- Weighted bar that keeps a toy helicopter's lower rotor level by holding its own plane as it spins. Mass at most 0.8 g.
- Datum: its teeter axis, which is y; the bar lies along x and the mast along z; mm.
- Hub: a 3.3 dia post through the middle, with bosses ending at y ±1.95.
- It swings on two steel pins, 0.8 dia, between y ±1.95 and ±3.0. Their knurled ends, 0.84, are pushed in through this part from outside.
- Teeter must stop at ±15°, on the post.
- Two links snap on 1.8 dia balls, 8 from the mast, at −50° and 130° from x.
- Another bar's weights pass overhead at 40 from the mast, as low as z 15.5.
- 2,700 rpm in hover, 3,300 at most; falls from 2 m.
- 500,000 a year.

For a given mass, inertia grows with the square of the radius, so the mass goes to the ends. Two weights, 8 mm across and 5 mm high, sit 40 mm out on a 1.7 mm rod. At 20 mm they would do a quarter as much. On the stop they rise 13.2 mm, which leaves more than 2 mm under the other bar.

It is one ABS moulding with no metal weights. Each weight is about 0.22 g and pulls 0.22 g × 40 mm × (346 rad/s)² = 1.05 N at full speed, about 0.5 MPa in the rod. The gates are at the weights, because these thick ends could not be packed through the rod.

The middle is a ring 2.6 mm thick. Its hole is 4.0 mm wide and 4.1 mm long, so that its ends meet the post at 15°. The pin bores are 0.85 mm, just enough to pass the knurl. The ball studs are moulded on.

The model, in CadQuery:

```python
"""Lower flybar."""

import math
import cadquery as cq

PHASE = 40  # degrees from this bar to the axis of the rotor's blades, in plan
HUB_D = 3.3
TEETER_PIN_D = 0.8
TEETER_PLAY = 0.05
STUD_R, BALL_D, NECK_D, ARM_D = 8.0, 1.8, 1.1, 1.9
FLYBAR_R, ROD_D, WEIGHT_D, WEIGHT_SIDE, WEIGHT_H, WEIGHT_EDGE = 40.0, 1.7, 8.0, 3.8, 5.0, 0.7
RING_HALF_L, RING_HALF_W, RING_T, RING_HOLE_W = 6.0, 3.3, 2.6, 4.0
LOWER_TEETER = 15


def stud(azimuth, start):
    """An arm with a ball at its end."""
    arm = (
        cq.Workplane("XZ")
        .polyline([(start, 0), (start, ARM_D / 2), (STUD_R - 1.7, NECK_D / 2), (STUD_R, NECK_D / 2), (STUD_R, 0)])
        .close()
        .revolve(360, (0, 0), (1, 0))
    )
    ball = cq.Workplane("XY").sphere(BALL_D / 2).translate((STUD_R, 0, 0))
    return arm.union(ball).rotate((0, 0, 0), (0, 0, 1), azimuth)


def teeter_bore():
    """The closed bearings of the flybar's two pins, cored in line."""
    return cq.Workplane("XZ").cylinder(2 * (RING_HALF_W + 0.1), (TEETER_PIN_D + TEETER_PLAY) / 2)


teeter = LOWER_TEETER
stud_azimuth = PHASE - 90

hole = 2 * (HUB_D / 2 + RING_T / 2 * math.sin(math.radians(teeter))) / math.cos(math.radians(teeter))

half = [(-RING_HALF_L, 1.1), (-2.2, RING_HALF_W), (2.2, RING_HALF_W), (RING_HALF_L, 1.1)]
bar = (
    cq.Workplane("XY")
    .workplane(offset=-RING_T / 2)
    .polyline(half + [(x, -y) for x, y in half[::-1]])
    .close()
    .extrude(RING_T)
    .edges("|Z")
    .edges(">Y or <Y")
    .fillet(4)
    .faces("|Z")
    .edges()
    .chamfer(0.3)
)

rod = (
    cq.Workplane("XZ")
    .polyline([
        (RING_HALF_L - 1, 0),
        (RING_HALF_L - 1, 2.4 / 2),
        (RING_HALF_L + 1.6, ROD_D / 2),
        (FLYBAR_R - 3, ROD_D / 2),
        (FLYBAR_R - 3, 0),
    ])
    .close()
    .revolve(360, (0, 0), (1, 0))
)

# The weight's domes are level at its axis
rim = WEIGHT_D / 2 - 0.15
rise = (WEIGHT_H - WEIGHT_SIDE) / 2
dome_r = (rim**2 + rise**2) / (2 * rise)
weight = (
    cq.Workplane("YZ")
    .moveTo(0, -WEIGHT_H / 2)
    .lineTo(0, WEIGHT_H / 2)
    .radiusArc((rim, WEIGHT_SIDE / 2), dome_r)
    .lineTo(WEIGHT_D / 2, 0)
    .lineTo(rim, -WEIGHT_SIDE / 2)
    .radiusArc((0, -WEIGHT_H / 2), dome_r)
    .close()
    .revolve(360, (0, 0), (0, 1))
    .edges(cq.selectors.RadiusNthSelector(0))
    .fillet(WEIGHT_EDGE)
    .translate((FLYBAR_R, 0, 0))
)

for turn in (180, 0):
    bar = (
        bar.union(rod.rotate((0, 0, 0), (0, 0, 1), turn))
        .union(stud(stud_azimuth + turn, 2.6))
        .union(weight.rotate((0, 0, 0), (0, 0, 1), turn))
    )

bar = bar.cut(cq.Workplane("XY").box(hole, RING_HOLE_W, RING_T).edges("|Z").fillet(0.9))
bar = bar.cut(teeter_bore())

result = bar
```
